This piece is the work floor and low back wall of a PCR cabinet, wiped with detergent and 70% ethanol; 600 are needed a year. From the middle of the floor's front edge, the back wall's face is 544 mm behind, supports run under the floor along x = ±332, two stiffeners 56 mm wide and 504 mm long are glued under it from front to back at x = ±120, and 150 N may stand anywhere. The back wall ends 184 mm up under another panel and must locate two 9 mm side panes, outer faces at x = ±366, rear edges 542.5 mm back; it takes screws for a socket plate and duct (x = ±94 and ±281, 14 and 103 mm up), duct studs (x = ±190, 103 mm up), an earth stud (x = 235, 58.5 mm up), pane clamps (x = ±335, 66 and 150 mm up) and a joining bracket (x = ±24 and ±335, 175 mm up), passes air around x = ±338 below 40 mm and wires between x = -243 and 245, 22 to 92 mm up, and keeps a 100 ml spill out of both.

Wet wiping and spills point to 304 stainless. I laser cut one 1.2 mm blank and fold it with six bends, so no joint crosses the floor. The front edge turns down 23 mm. With 150 N at its middle, M = 150 x 664 / 4 = 24,900 N mm. On the turned edge alone, with a modulus of 1.2 x 23² / 6 = 106 mm³, that is 235 MPa, above the yield of about 210 MPa. But the floor bends with it: with a 25 mm strip of floor the section has 2,930 mm⁴ about an axis 17.2 mm above the lower edge, so 170 mm³ and 146 MPa, below yield. Farther back the stiffeners carry the load: 150 x 544 / 4 = 20,400 N mm on about 800 mm³, floor included, is 26 MPa.

The side lips stand 15 mm high. 100 ml over 706 x 544 mm is 0.3 mm deep, while the air slots start 7.8 mm up and the wire opening 27 mm up. Each side has five slots, 27 x 3.6 mm. The front has no lip, so a larger spill runs off there before it reaches the slots.

Cheeks 26 mm wide fold forward from the back wall and lie outside the panes. The bend reliefs at the floor's rear corners stay open and may weep.

The part in CadQuery (millimetres):

```python
"""Base. Apron, floor, side lips and the low rear wall, from one blank. z = 0 is the bench, 33 below the floor's top."""

import cadquery as cq

DEPTH = 544
SS = 1.2
SET_BACK = 0.6  # of a flange's end from the next bend
LOOSE_M4 = 5.5  # between bent pieces, whose holes stray by up to 0.5
CLINCH_M4 = 5.4
FLOOR_Z, FLOOR_HALF, APRON_Z, LIP_Z = 33, 353, 10, 48
SPOT_X, SPOT_PITCH, SPOTS = 332, 166, 4  # the rails' spot welds, which mark the floor
VENT_X, VENT_Z, VENT_L, VENT_W, VENT_PITCH, VENTS = 338, 55, 27, 3.6, 6.2, 5
WALL_X = 366
CHEEK, CHEEK_Z, SPLICE_Z = 26, 194, 217  # the flanges that hold the walls; where the rear wall meets the panel above it
POST_X = 335
FRAME_ROWS = (99, 183, 403, 578)
FRAME_SCREWS = [(s * POST_X, z) for s in (-1, 1) for z in FRAME_ROWS]
BRACKET_SCREWS = [(x, SPLICE_Z + z) for x in (-POST_X, -24, 24, POST_X) for z in (-9, 9)]
PLATE_Z = 91.5
PLATE_SCREWS = [(x, y) for x in (-281, -94, 94, 281) for y in (-44.5, 44.5)]
WINDOW_X, WINDOW = -7, (466, 63)  # in the rear wall, into the wiring bay
DUCT_TOP = 127
HANGERS = [(x, DUCT_TOP + 9) for x in (-190, 190)]  # flush studs in the rear wall that carry the duct
BAY_X = 245
BASE_EARTH = (BAY_X - 10, PLATE_Z)


def on_outer_back(x, z):
    """Whether the screw there has its nut in the panel behind the rear wall, above the duct."""
    return abs(x) == POST_X and z > DUCT_TOP


def on_duct(x, y):
    """Whether the socket plate's screw there has its nut in the duct."""
    return y > 0 or abs(x) < BAY_X


# apron, floor and rear wall
near = cq.selectors.NearestToPointSelector
floor_end = FLOOR_HALF - SS - SET_BACK
base = (
    cq.Workplane("YZ", origin=(-floor_end, 0, 0))
    .polyline([
        (0, APRON_Z), (0, FLOOR_Z), (DEPTH, FLOOR_Z), (DEPTH, SPLICE_Z),
        (DEPTH + SS, SPLICE_Z), (DEPTH + SS, FLOOR_Z - SS), (SS, FLOOR_Z - SS), (SS, APRON_Z),
    ])
    .close()
    .extrude(2 * floor_end)
    .edges(near((0, 0, FLOOR_Z)) + near((0, DEPTH + SS, FLOOR_Z - SS)))
    .fillet(2 * SS)
    .edges(near((0, SS, FLOOR_Z - SS)) + near((0, DEPTH, FLOOR_Z)))
    .fillet(SS)
)

# side lips
lip_y = 2 * SS + SET_BACK
lip_length = DEPTH - 3 * SS - 2 * SET_BACK
between_lips = (
    cq.Workplane(origin=(0, lip_y, FLOOR_Z))
    .box(2 * FLOOR_HALF, lip_length, LIP_Z - FLOOR_Z, centered=(True, False, False))
    .edges("|Y and <Z")
    .fillet(SS)
)
lips = (
    cq.Workplane(origin=(0, lip_y, FLOOR_Z - SS))
    .box(2 * (FLOOR_HALF + SS), lip_length, LIP_Z - FLOOR_Z + SS, centered=(True, False, False))
    .edges("|Y and <Z")
    .fillet(2 * SS)
    .cut(between_lips)
    .edges("|X and >Z and <Y")
    .fillet(10)
)

# cheeks
cheek_bottom = FLOOR_Z + 2 * SS
between_cheeks = (
    cq.Workplane(origin=(0, DEPTH - CHEEK, cheek_bottom))
    .box(2 * WALL_X, CHEEK, CHEEK_Z - cheek_bottom, centered=(True, False, False))
    .edges("|Z and >Y")
    .fillet(SS)
)
cheeks = (
    cq.Workplane(origin=(0, DEPTH - CHEEK, cheek_bottom))
    .box(2 * (WALL_X + SS), CHEEK + SS, CHEEK_Z - cheek_bottom, centered=(True, False, False))
    .edges("|Z and >Y")
    .fillet(2 * SS)
    .cut(between_cheeks)
)

base = base.union(lips).union(cheeks)

# openings in the rear wall
vents = [(x, VENT_Z + (i - (VENTS - 1) / 2) * VENT_PITCH) for x in (-VENT_X, VENT_X) for i in range(VENTS)]
loose, clinch = [], []
for x, y in PLATE_SCREWS:
    (loose if on_duct(x, y) else clinch).append((x, PLATE_Z + y))
for x, z in FRAME_SCREWS + BRACKET_SCREWS:
    if z < SPLICE_Z:
        (loose if on_outer_back(x, z) else clinch).append((x, z))

window = (
    cq.Workplane("XZ", origin=(WINDOW_X, DEPTH, PLATE_Z))
    .rect(*WINDOW)
    .extrude(-SS)
    .edges("|Y")
    .fillet(5)
)
holes = (
    cq.Workplane("XZ", origin=(0, DEPTH, 0))
    .pushPoints(vents)
    .slot2D(VENT_L, VENT_W)
    .pushPoints(HANGERS + [BASE_EARTH])
    .circle(2)
    .pushPoints(loose)
    .circle(LOOSE_M4 / 2)
    .pushPoints(clinch)
    .circle(CLINCH_M4 / 2)
    .extrude(-SS)
)
spots = (
    cq.Workplane(origin=(0, DEPTH / 2, FLOOR_Z))
    .rarray(2 * SPOT_X, SPOT_PITCH, 2, SPOTS)
    .circle(2.5)
    .extrude(-0.1)  # left by the electrodes
)

result = base.cut(window).cut(holes).cut(spots)
```
